- On a powered leg frame, a cam lever clamps a limb cuff to a flat bar. This part carries the lever at a height where a hand can work it.
- All heights are from the bar's outer face.
- The lever's M6 stud runs through this part and through a slot in the bar, 6.6 mm wide, along which the cuff is set over 24 mm.
- The lever bears with a washer of 18 mm diameter. Its arm is 66 mm long and lies about 10 mm above its seat.
- The arm closes over a clamp block 47 mm high, which begins 56 mm from the stud, or 32 mm with the cuff set forward.
- Clamping force: 3.2 kN along the stud.
- Hands, sweat and disinfectant.
- Needed: 240 a year.

The lever's arm has to close over the 47 mm block with fingers under it. A spacer 54 mm long puts the arm at about 64 mm, which leaves 17 mm.

It is a plain turned tube of 7075, anodised black against sweat and cleaning. The bore is 6.6 mm, clear of the M6 stud. With a 10 mm outside diameter the section is 44 mm², and 3.2 kN presses it to 72 MPa.

The foot is the tighter place. The slot is as wide as the bore, so only the two edges beside it bear, about 18 mm² in all. That gives 180 MPa, well under the yield of 7075, which is about 500 MPa. Softer aluminium would have much less in hand.

At the lever's end a collar, 14 mm across and 2 mm thick, spreads the washer's force over 120 mm², at 27 MPa.

The model, in CadQuery:

```python
"""Cuff spacer."""

import cadquery as cq

CUFF_SPACER = 54

CUFF_SPACER_PROFILE = [(3.3, 0), (5, 0), (5, CUFF_SPACER - 2), (7, CUFF_SPACER - 2), (7, CUFF_SPACER), (3.3, CUFF_SPACER)]

result = (
    cq.Workplane("XZ")
    .polyline(CUFF_SPACER_PROFILE)
    .close()
    .revolve(360, (0, 0, 0), (0, 1, 0))
)
```
